The motor of a small servo needs its pinion. Shaft: 0.8 mm, with ten straight ribs, 0.86 mm over their crests. Distances run from the motor's front face: its nose ends at 0.4 mm, the ribs cover 1.35 to 3.0 mm, and the shaft ends at 4.3 mm.

It drives an acetal wheel of 39 teeth, module 0.25, 20°, shifted in by 0.4 module, 10.2 mm over the tips, root radius 4.43 mm. The wheel's face lies from 1.8 to 2.8 mm, and the centres are 6.0 mm apart. The wheel is slid into mesh last, from the shaft's free end.

Before that, the motor is pushed in with the pinion on its shaft, and the pinion passes through a half-round notch, 3.5 mm across, in the wall that the motor stops at. Expect 60,000 rpm free and 0.64 mN·m at stall, reversing constantly. 100,000 a year.

Centres of 6.0 mm and 39 teeth on the wheel leave nine for the pinion. So few teeth would be thin at the foot, so they are shifted out by 0.4 module. At the pitch circle they are then 0.455 mm thick, where plain ones would have 0.39.

The tips come to 2.92 mm, which keeps 0.11 mm to the wheel's root and passes the 3.5 mm notch. Round roots, cut clear of the wheel's tips, leave 0.4 mm of material over the bore.

The pinion is 2.1 mm long and sits from 1.2 to 3.3 mm. It covers the wheel's face with at least 0.5 mm over on each side, and gives the press fit its length. The bore is 0.77 mm, so the shaft grips and its ribs bite in.

Nylon is tough enough for that fit, and is a different plastic from the wheel's. Moulding with a ring gate on the outer end keeps weld lines out of the hub. The outer ends of the teeth are chamfered, since the wheel comes from there.

The part in FreeCAD (millimetres):

```python
"""Pinion, along Z from its inner end, which sits 1.2 mm in front of the motor's front face."""

import FreeCAD as App
import Part
from FreeCAD import Vector
from math import acos, cos, pi, radians, sin, tan

LEAD_IN = 0.15  # chamfer at the mouth of a bore
MODULE, PRESSURE_ANGLE, SHIFT = 0.25, 20, 0.4
PINION_THINNING = 0.01
FLANK_START = 0.015
PINION_TEETH, WHEEL_TEETH = 9, 39
PINION_D, WHEEL_D = 2.92, 10.2
TIP_CLEARANCE, TOOTH_CHAMFER = 0.11, 0.2
CENTRES = MODULE * (PINION_TEETH + WHEEL_TEETH) / 2
PINION_L = 2.1
SHAFT_D = 0.8
PINION_GRIP = 0.03


def polar(r, angle):
    return Vector(r * cos(angle), r * sin(angle), 0)


def spline(points):
    curve = Part.BSplineCurve()
    curve.interpolate(points)
    return curve.toShape()


def gear_outline(teeth, shift, thinning, tip_d, mate_d):
    """Involute spur gear with a tooth on its X axis. Under the flanks each gap runs on at its width to a full round,
    which undercuts the pinion clear of the wheel's tips."""
    alpha, pitch_r, step = radians(PRESSURE_ANGLE), MODULE * teeth / 2, 2 * pi / teeth
    base_r, tip_r, root_r = pitch_r * cos(alpha), tip_d / 2, CENTRES - mate_d / 2 - TIP_CLEARANCE
    thickness = MODULE * (pi / 2 + 2 * shift * tan(alpha)) - thinning

    def half_angle(r):
        roll = acos(base_r / r)
        return thickness / (2 * pitch_r) + tan(alpha) - alpha - tan(roll) + roll

    start_r = base_r + FLANK_START
    flank = [(r, half_angle(r)) for r in (start_r + (tip_r - start_r) * f for f in (0, 0.15, 0.4, 0.7, 1))]
    gap_r, gap_half, _ = polar(start_r, step / 2 - flank[0][1])
    straight = max(gap_r - gap_half - root_r, 0)
    edges = []
    for k in range(teeth):
        mid, gap = k * step, (k + 0.5) * step
        edges.append(spline([polar(r, mid - a) for r, a in flank]))
        edges.append(Part.Arc(polar(tip_r, mid - flank[-1][1]), polar(tip_r, mid), polar(tip_r, mid + flank[-1][1])).toShape())
        edges.append(spline([polar(r, mid + a) for r, a in reversed(flank)]))
        feet = [polar(start_r, a) for a in (mid + flank[0][1], mid + step - flank[0][1])]
        ends = [foot - polar(straight, gap) for foot in feet]
        if straight:
            edges.append(Part.LineSegment(feet[0], ends[0]).toShape())
        edges.append(Part.Arc(ends[0], polar(root_r, gap), ends[1]).toShape())
        if straight:
            edges.append(Part.LineSegment(ends[1], feet[1]).toShape())
    return Part.Face(Part.Wire(edges))


def tooth_chamfer(tip_d, z, way):
    """The ring that comes off the teeth at the end z, which faces that way along Z and slides into mesh."""
    r = tip_d / 2
    profile = Part.makePolygon([
        Vector(r - TOOTH_CHAMFER, 0, z),
        Vector(r + TOOTH_CHAMFER, 0, z),
        Vector(r + TOOTH_CHAMFER, 0, z - 2 * way * TOOTH_CHAMFER),
        Vector(r - TOOTH_CHAMFER, 0, z),
    ])
    return Part.Face(profile).revolve(Vector(0, 0, 0), Vector(0, 0, 1), 360)


pinion = gear_outline(PINION_TEETH, SHIFT, PINION_THINNING, PINION_D, WHEEL_D).extrude(Vector(0, 0, PINION_L))
pinion = pinion.cut(tooth_chamfer(PINION_D, PINION_L, 1))
pinion = pinion.cut(Part.makeCylinder((SHAFT_D - PINION_GRIP) / 2, PINION_L + 2, Vector(0, 0, -1)))
mouth = [e for e in pinion.Edges if isinstance(e.Curve, Part.Circle) and e.CenterOfMass.Length < 1e-4]
pinion = pinion.makeChamfer(LEAD_IN, mouth)

result = pinion
Part.show(result)
```
